- Keeps condensate away from a thermoelectric module clamped between a heat sink and a metal plate.
- Datum: centre of the module, which is 40 x 40 and 4 mm thick. That thickness is also the gap to be sealed.
- Below: heat sink, 100 x 60.
- Above: the plate, 69 x 45, and round it the lower edge of a plastic collar, 76 x 51 outside.
- Four M3 clamp screws pass at (±31, ±11.4). Their bushes, 4.2 across, stand 0.5 out of the sink.
- Collar legs, 9 across, stand at (±44.5, ±25.5).
- The module's leads leave to the front. A separate strip and sealant close the 40 mm wide way in front of it.
- Plate at 0 to 100 °C, often wet.
- 3,000 a year.

The seal has to close against both the plate and the collar round it, so it measures 80 x 54 mm and reaches past the collar's outside. At x = 40 it just clears the legs.

Closed-cell silicone foam takes up no water and stands 100 °C. It is 6 mm thick and is squeezed to the module's 4 mm, a third, which takes up uneven faces without holding the plate off the module.

The middle is cut out to the module's 40 mm square, and the cut runs on to the front edge to let the leads out. Holes of 6 mm clear the bushes and leave 6 mm of foam to the outer edge. A steel-rule die cuts it from self-adhesive sheet, so it stays on the sink while the stack is built.

CAD program (CadQuery, mm):

```python
"""Gasket."""

import cadquery as cq

MODULE = 40
FIN_PITCH = 3.8
CLAMPS = [(x, y * FIN_PITCH) for x in (-31, 31) for y in (-3, 3)]
GASKET_L = 80
GASKET_W = 54
GASKET_T = 6
GASKET_HOLE_D = 6

window = cq.Workplane("XY").rect(MODULE, MODULE).extrude(GASKET_T)
opening = (
    cq.Workplane("XY")
    .center(0, -GASKET_W / 2)
    .rect(MODULE, GASKET_W)
    .extrude(GASKET_T)
)

result = (
    cq.Workplane("XY")
    .rect(GASKET_L, GASKET_W)
    .extrude(GASKET_T)
    .edges("|Z")
    .fillet(3)
    .cut(window)
    .cut(opening)
    .faces(">Z")
    .workplane(origin=(0, 0, 0))
    .pushPoints(CLAMPS)
    .hole(GASKET_HOLE_D)
)
```
